- The roof of a quadcopter's body, which also carries its battery.
- Datum: craft centre, +y forward.
- Rests on eight 5 mm posts at (±12, ±29.25) and (±12, ±69); M3 screws from above.
- Two camera walls push tabs up into it, each 5 mm along y, 2 mm thick and 2 mm high, at (±12, 36.5) and (±12, 61.5).
- The camera's round lens, about 15 mm across, tilts upward on the centre line ahead of y = 60 and must see out.
- Battery: 500 g on top, pressing with 38 N at full thrust, held by a 20 mm strap round the plate between the middle posts. It lies on a 2 mm rubber pad, glued to the plate and cut away round the screw heads; these stand 1.65 mm high and must not touch the battery. Its lead passes down through the plate.
- Propellers leave a free width of 70 mm; length 150 mm at most.
- Outdoor use.
- 5,000 a year at about 1 euro, under 15 g.

The worst bending is between the middle posts, 58.5 mm apart. If all 38 N sat at mid-span, the moment would be 38 × 58.5 / 4 = 556 N·mm. Beside the windows about 20 mm of width remains, and at 2 mm thick that gives some 42 MPa. Phenolic laminate carries it at low cost, and milling needs no die.

The edge draws in near the centre and bulges on both sides of that waist, so the strap has a place to lie. Windows save weight and let the battery lead through.

In front, a notch 17 mm wide runs back to y = 58.5 and clears the lens. The ears beside it reach the front posts, with 3.5 mm from screw axis to edge.

Four slots of 2.1 × 5.1 mm take the tabs. They have end reliefs for the tabs' corners and a 0.6 mm lead-in underneath, so the plate finds all four when lowered. The screw holes have a 0.3 mm lead-in on top.

CAD program (build123d, mm):

```python
"""Top plate."""

from build123d import *

TOP_T = 2
SIDE_T = 2
LEAD_IN = 0.3
M3_HOLE = 3.2
STANDOFF_X = 12
STANDOFF_NEAR_Y, STANDOFF_FAR_Y = 29.25, 69
RIM = 3.5  # from a standoff's axis to the plate's edge
HALF_W = STANDOFF_X + RIM
TAB_L = 5
TAB_PLAY = 0.1  # over the tab's length and over the sheet's measured thickness
SLOT_W, SLOT_L = SIDE_T + TAB_PLAY, TAB_L + TAB_PLAY
SLOT_LEAD_IN, SLOT_LEAD_R = 0.6, 1  # on the face that the tab enters
FRONT_TAB_Y, REAR_TAB_Y = 61.5, 36.5
RELIEF_W, RELIEF_L = 1.2, 4
TOP_NOTCH_Y, TOP_NOTCH_R = 58.5, 8
TOP_FLANK = [(HALF_W, 27, 25), (20.7, 14.5, 8), (16.3, 1, 30), (23, -15, 4), (HALF_W, -28, 20)]
TOP_TAIL = [(HALF_W, -72.5, 3), (7.5, -73.5, 2), (0, -62.5, 3.5)]
CAMERA_WINDOW = [(0, 35, 1.3), (8, 47.7, 3), (5.8, 52.4, 1.5), (0, 51, 15)]
DECK_WINDOW = [(0, -16.3, 1.5), (5.2, -24.5, 3), (3.2, -32.5, 10), (0, -39.8, 0.8)]
DECK_SIDE_WINDOWS = [
    [(4.3, 7.8, 0.8), (4.3, 25.4, 0.8), (12, 20.3, 1)],
    [(4.5, 0.7, 4), (12.4, 10.6, 0.8), (12.6, -4, 30), (16.5, -14.7, 2), (11.6, -22, 1.5), (4.5, -13, 6)],
    [(9.5, -33.7, 0.8), (9.5, -62.3, 1.2), (4.4, -57, 4), (4.4, -44.5, 8)],
]


def pair(x, y):
    return [(x, y), (-x, y)]


FRONT_STANDOFFS = pair(STANDOFF_X, STANDOFF_NEAR_Y) + pair(STANDOFF_X, STANDOFF_FAR_Y)
REAR_STANDOFFS = [(x, -y) for x, y in FRONT_STANDOFFS]
LOWER_TABS = pair(STANDOFF_X, FRONT_TAB_Y)
TOP_TABS = LOWER_TABS + pair(STANDOFF_X, REAR_TAB_Y)


def flipped(corners):
    return [(-x, y, r) for x, y, r in reversed(corners)]


def whole(half):
    """A half outline and its mirror image across the centre line."""
    return half + flipped([corner for corner in half if corner[0]])


def rounded(*outlines):
    """A sketch with a face for each list of corners."""
    with BuildSketch() as sketch:
        for corners in outlines:
            with BuildLine():
                FilletPolyline([c[:2] for c in corners], radius=[c[2] for c in corners], close=True)
            make_face()
    return sketch.sketch


def windows(on_centre, at_sides):
    return rounded(*map(whole, on_centre), *at_sides, *map(flipped, at_sides))


def tab_slots(places):
    """Slots for the side plates' tabs, relieved across both ends."""
    with BuildSketch() as sketch:
        with Locations(places):
            Rectangle(SLOT_W, SLOT_L)
            with GridLocations(0, SLOT_L - RELIEF_W, 1, 2):
                SlotOverall(RELIEF_L, RELIEF_W)
    return sketch.sketch


def slot_lead_in():
    """The funnel at a tab slot's mouth, narrowing upward."""
    with BuildPart() as funnel:
        with BuildSketch():
            RectangleRounded(SLOT_W + 2 * SLOT_LEAD_IN, SLOT_L + 2 * SLOT_LEAD_IN, SLOT_LEAD_R)
        extrude(amount=SLOT_LEAD_IN + LEAD_IN, taper=45)
    return funnel.part


def top_outline():
    inside, tip, ear_r = STANDOFF_X - RIM, STANDOFF_FAR_Y + RIM, RIM - 0.5
    return whole([(inside, TOP_NOTCH_Y, TOP_NOTCH_R), (inside, tip, ear_r), (HALF_W, tip, ear_r), *TOP_FLANK, *TOP_TAIL])


UP = (0, 0, 1)


def led_in_hole(d, depth=None):
    CounterSinkHole(d / 2, d / 2 + LEAD_IN, depth, 90)


funnel = slot_lead_in()
with BuildPart() as plate:
    extrude(rounded(top_outline()), TOP_T, dir=UP)
    extrude(windows([CAMERA_WINDOW, DECK_WINDOW], DECK_SIDE_WINDOWS), TOP_T, dir=UP, mode=Mode.SUBTRACT)
    extrude(tab_slots(TOP_TABS), TOP_T, dir=UP, mode=Mode.SUBTRACT)
    with Locations(TOP_TABS):
        add(funnel, mode=Mode.SUBTRACT)
    with Locations((0, 0, TOP_T)), Locations(FRONT_STANDOFFS + REAR_STANDOFFS):
        led_in_hole(M3_HOLE)

result = plate.part
```
